- Bottom of a clear drying chamber, through which air passes to a dryer below.
- Datum: x from mid-width, y back from the cabinet's front, z up from the steel deck.
- Deck: 2.9 mm screws from below at x ±137, y 125 and 275. A window, x ±118 and y 66 to 158, lets the dryer through.
- End frames: inner faces at y 28 and 372; skirts 294 mm apart inside, ending at y 70 and 350. They also run under the plate, from z 0 to 3.
- Side panes: 2.5 mm thick, outer faces at x ±146, lower edges at z 7. Flexible sealant, 1 mm thick, lies outside them.
- Dryer duct: 196 x 52 mm inside, centred at y 112 and split at x 0; air goes down one half and up the other. Screw seats at x -107, 14, 107, y 74.5 and 149.5 must stop at z -3 to squeeze its gasket correctly.
- Lifted by its chamber, the cabinet hangs on the deck screws: 11 kg x 9.8 / 4 = 27 N each.
- Spills must stay off the panes and drain to the duct. 2,000 a year.

This plate joins chamber, deck and dryer, so most of its features locate something. ABS, injection moulded, forms them all along one pull, without slides.

- The plate is 3 mm thick and 344 mm long, so its ends butt on the frames. At 292 mm wide it leaves 1 mm for sealant inside each skirt.
- Between the frames, lips stand outside the panes and small ribs inside them. The 3.5 mm between them holds a pane and its sealant.
- Lips, cross ribs and side lugs reach 4 mm down to the deck and support the plate.
- Two fields of 28 holes, 4 mm across, open into the duct's halves at x ±66. They also drain spills, but for a film that is wiped up.
- A rim 7.6 mm high keeps spills off the panes and stiffens the plate.
- Six bosses, 7 mm long, land on the duct's seats and so set the gasket's squeeze.
- All screw holes are blind, with 2 mm left above them, so no screw opens a leak into the chamber.

CAD program (build123d, mm):

```python
"""Floor. Here y runs back from the chamber's middle, 200 behind the cabinet's front, and z up from the plate's underside, 4 above the deck."""

from math import radians, tan
from build123d import *

WIDTH = 300
WALL, DRAFT = 3, 0.5                    # mouldings
PILOT = 2.3
FRAME_Y = 25
FRONT_D = 45
REAR_D = 25
MID_Y = 200                             # middle of the chamber
SPAN = 2 * (MID_Y - FRAME_Y) - FRONT_D - REAR_D     # between the frames
SPAN_Y = (FRONT_D - REAR_D) / 2
INSIDE_D = 2 * (MID_Y - FRAME_Y - WALL)
BOND = 1                                # the sealant's thickness, which also takes up the mouldings' scatter
PANE_T = 2.5
PANE_X = WIDTH / 2 - WALL - BOND
PLATE_W = 2 * PANE_X
FLOOR_SET = WALL + BOND
RIM = (274, 310)
RIM_H = 7.6
LIP_T = 2.5
LIP_L = SPAN - BOND
LIP_X = PANE_X + BOND
LIPS = [(s * (LIP_X + LIP_T / 2), SPAN_Y) for s in (-1, 1)]
PANE_STOP, PANE_STOP_H, PANE_STOP_PITCH = (4.5, 2), 4, 90       # ribs that back the side panes
LUG_D, LUG_H, LUG_PITCH = 7, 5.5, 50
SIDE_LUGS = [(s * RIM[0] / 2, i * LUG_PITCH) for s in (-1, 1) for i in (-1.5, -0.5, 0.5, 1.5)]
END_LUGS = [(i * LUG_PITCH, s * RIM[1] / 2) for s in (-1, 1) for i in range(-2, 3)]
AIR_X, AIR_Y, AIR_PITCH, AIR_D, AIR_COUNT = 66, 101, 8.5, 4, (7, 4)
DUCT_Y = 112
BOSS_D = 6.4
BOSS_H = 7
CUP_X, CUP_Y = (-107, 14, 107), (-37.5, 37.5)           # the duct's screw seats, from its middle
CUPS = [(x, y) for x in CUP_X for y in CUP_Y]
FLOOR_RIBS, FLOOR_GATE = [DUCT_Y - MID_Y + y for y in CUP_Y] + [0, 50, 100], (15, DUCT_Y - MID_Y + 15)


def grown(size, by):
    return size[0] + 2 * by, size[1] + 2 * by


class Drafted(BasePartObject):
    """A block that has its size at z0 and narrows toward z1, where ease rounds its edges."""

    def __init__(self, size, z0, z1, radius=0, angle=DRAFT, mode=Mode.ADD, ease=0):
        with BuildPart() as block:
            with BuildSketch(Plane.XY.offset(z0)):
                RectangleRounded(*size, radius) if radius else Rectangle(*size)
            extrude(amount=z1 - z0)
            draft(block.faces().sort_by(Axis.Z)[1:-1], Plane((0, 0, z0), z_dir=(0, 0, z1 - z0)), angle)
            if ease:
                fillet(block.faces().sort_by(Axis.Z)[-1 if z1 > z0 else 0].edges(), ease)
        super().__init__(block.part, mode=mode)


class Rim(BasePartObject):
    """A closed wall round an opening, thinning from its root at z0."""

    def __init__(self, opening, thickness, z0, z1, radius, angle=1):
        with BuildPart() as rim:
            Drafted(grown(opening, thickness), z0, z1, radius + thickness, angle)
            Drafted(opening, z0, z1, radius, -angle, Mode.SUBTRACT)
        super().__init__(rim.part)


class Round(BasePartObject):
    """A cylinder from z0 to z1, or a cone that narrows toward z1."""

    def __init__(self, d, z0, z1, angle=0, mode=Mode.ADD):
        plane, height = Plane((0, 0, z0), z_dir=(0, 0, z1 - z0)), abs(z1 - z0)
        tip = d / 2 - height * tan(radians(angle))
        super().__init__(Solid.make_cone(d / 2, tip, height, plane) if angle else Solid.make_cylinder(d / 2, height, plane), mode=mode)


class Slab(BasePartObject):
    """A plain block from z0 to z1."""

    def __init__(self, size, z0, z1, radius=0, mode=Mode.ADD):
        with BuildPart() as slab:
            with BuildSketch(Plane.XY.offset(z0)):
                RectangleRounded(*size, radius) if radius else Rectangle(*size)
            extrude(amount=z1 - z0)
        super().__init__(slab.part, mode=mode)


def end_plate(lip_h):
    """The plate, its rim, and the ribs and lips that the side panes stand between."""
    with BuildPart() as plate:
        Slab((PLATE_W, INSIDE_D), 0, WALL)
        Rim(RIM, WALL, WALL, WALL + RIM_H, 6)
        with Locations((0, SPAN_Y)):
            Slab((2 * (LIP_X + LIP_T), LIP_L), 0, WALL)
            with GridLocations(2 * (PANE_X - PANE_T) - PANE_STOP[0], PANE_STOP_PITCH, 2, 4):
                Drafted(PANE_STOP, WALL, WALL + PANE_STOP_H)
        with Locations(LIPS):
            Drafted((LIP_T, LIP_L), WALL, WALL + lip_h)
    return plate.part


with BuildPart() as floor:
    add(end_plate(RIM_H))
    with Locations(LIPS):
        Drafted((LIP_T, LIP_L), 0, -FLOOR_SET)
    with Locations([(0, y) for y in FLOOR_RIBS]):
        Drafted((2 * LIP_X + LIP_T, 2), 0, -FLOOR_SET, angle=1)
    with Locations([(x, DUCT_Y - MID_Y + y) for x, y in CUPS]):     # blind bosses for the duct
        Round(BOSS_D, 0, -BOSS_H, 1)
        Round(PILOT + 0.1, -BOSS_H, 1, DRAFT, Mode.SUBTRACT)
    with Locations(FLOOR_GATE):                 # the sprue's stump hangs in the duct
        Round(4.5, 0, -BOSS_H, 1)
    with Locations(SIDE_LUGS + END_LUGS):
        Round(LUG_D, WALL, WALL + LUG_H, 5)
    with Locations(SIDE_LUGS):
        Round(LUG_D, 0, -FLOOR_SET, 1)
    with Locations(SIDE_LUGS + END_LUGS):       # cored from below, four for screws
        Round(PILOT + 0.1, -FLOOR_SET, LUG_H + 1, DRAFT, Mode.SUBTRACT)
    with Locations([(s * AIR_X, AIR_Y - MID_Y) for s in (-1, 1)]), GridLocations(AIR_PITCH, AIR_PITCH, *AIR_COUNT):
        Round(AIR_D, 0, WALL, mode=Mode.SUBTRACT)

result = floor.part
```
